Design the plain bearing for a toy drone's rotor shaft. The shaft is steel, 1.5 across, and turns at 8,400 rpm with up to 1 N of side load. One of each pair also takes the rotor's lift, 0.5 N, from a gear hub 3.5 across that rubs on its end face.

The bearing is pushed into a moulded ABS seat: 4.0 across, at least 1.4 deep, with a lead-in that opens to 4.6 at the mouth and a flat round it. The boss about the seat narrows to about 6 across and must not split, though the bore of the seat will scatter from cavity to cavity. Nothing may stand more than 0.6 out of the seat or reach beyond 5.5 across. Nobody will ever oil it. With eight in each craft, we need 1.6 million a year.

No oiling and 1.6 million a year point to bronze powder, pressed, sintered and filled with oil. It comes from the die finished, flange and all. The order also names the oil, because some will reach the seat. Ester oils and some mineral oils crack ABS that is under strain, as the boss is once the bush is in. So the bush is filled with a polyalphaolefin (PAO) oil that the oil's maker lists as safe on stressed ABS. A bush maker's usual fill is often a mineral oil, so it isn't left to him.

The bore is 1.54, which gives the shaft 0.04 of play. The surface runs at π x 1.5 mm x 140 rev/s = 0.66 m/s. With 1 N on 1.5 x 1.7 mm the pressure is 0.4 MPa, which is light duty for this material.

The seat is the difficulty. A plain shank with enough interference for the loosest seat could split the tightest boss. So the shank is 4.06 across but has 20 shallow flutes, 0.08 deep. Only lands about 0.15 wide touch, and they bite into the ABS like a knurl. It is 1.3 long and stays clear of the seat's bottom.

The flange, 5 across and 0.4 thick, spans the 4.6 lead-in and stops on the flat. That sets the depth of pressing and gives the gear's hub its thrust face.

The model, in CadQuery:

```python
"""Bush, of sintered bronze filled with a PAO oil that is listed as safe on stressed ABS."""

import cadquery as cq

BUSH_D = 4
BUSH_L = 1.3
BUSH_FLANGE = 5
BUSH_LIP = 0.4
SHAFT_D = 1.5
BUSH_PRESS, FLUTES, FLUTE = 0.06, 20, (0.5, 0.08)  # over the narrow lands, which bite into the seat like a knurl; a flute's radius and depth
BUSH_BORE = SHAFT_D + 0.04


def bush_section():
    """The fluted shank; the lands take up the moulded seat's scatter without splitting it."""
    r, (flute, depth) = (BUSH_D + BUSH_PRESS) / 2, FLUTE
    return (
        cq.Sketch()
        .circle(r)
        .parray(r + flute - depth, 0, 360, FLUTES)
        .circle(flute, mode="s")
        .reset()
    )


section = bush_section()
shank = cq.Workplane("XY").placeSketch(section).extrude(BUSH_L)
bush = (
    cq.Workplane("XY")
    .circle(BUSH_FLANGE / 2)
    .extrude(-BUSH_LIP)
    .union(shank)
    .faces(">Z")
    .workplane(origin=(0, 0, 0))
    .hole(BUSH_BORE)
)

result = bush
```
